- A crossbar between the two front legs of a spraying drone. It carries the pump and stiffens the legs.
- Datum: the bar's middle. Each leg has a socket of 12.2 mm bore, with its mouth 142 mm and its floor 160 mm from the middle. The bar is bonded in.
- Two clamps with 12.05 mm bores grip it 22 and 136 mm to the right of the middle.
- They carry pump, plate and a small sensor: 0.45 kg in all, or 9 N in a landing at twice the weight.
- In a sideways landing one leg takes 160 N at its foot. Worked back to the bar, that is at most 300 N along it. The legs also tilt, which bends the bar's ends by an estimated 15 N m.
- Wet with crop chemicals and rinsed daily.
- 200 needed each year.

Sockets and clamps call for a plain 12 mm round bar, 320 mm long, that reaches both socket floors. What is left to choose is the wall and the metal.

I take 12 × 1.5 mm tube in 6061-T6, sawn to length and anodised. Even with the 9 N in the middle of the 284 mm free span, the bending moment is 0.64 N m and the stress 5.5 MPa. The 300 N along the tube adds 6 MPa, and puts only 0.4 MPa on the 18 mm long bonds. The tilting legs ask most: 15 N m gives 130 MPa, about half of what 6061-T6 bears.

A 1 mm wall would carry these loads too, and would save 13 g. I keep 1.5 mm because the two clamps pinch the tube. It has no holes: the clamps can be set anywhere along it, and nothing weakens it.

The part in FreeCAD (millimetres):

```python
"""Pump tube."""

import FreeCAD as App
import Part
from FreeCAD import Vector

LEG_Y = 172
ROD_D, ROD_WALL = 12, 1.5  # the tube's outside diameter and wall
TEE_SEAT = 12
UP = Vector(0, 0, 1)


def rod(d, at, way, length):
    """A cylinder from a point along a direction."""
    return Part.makeCylinder(d / 2, length, at, way)


def pipe(d, wall, start, end, way=UP):
    outside = rod(d, way * start, way, end - start)
    bore = rod(d - 2 * wall, way * start, way, end - start)
    return outside.cut(bore)


def both(half):
    return -half, half


result = pipe(ROD_D, ROD_WALL, *both(LEG_Y - TEE_SEAT), Vector(0, 1, 0))
Part.show(result)
```
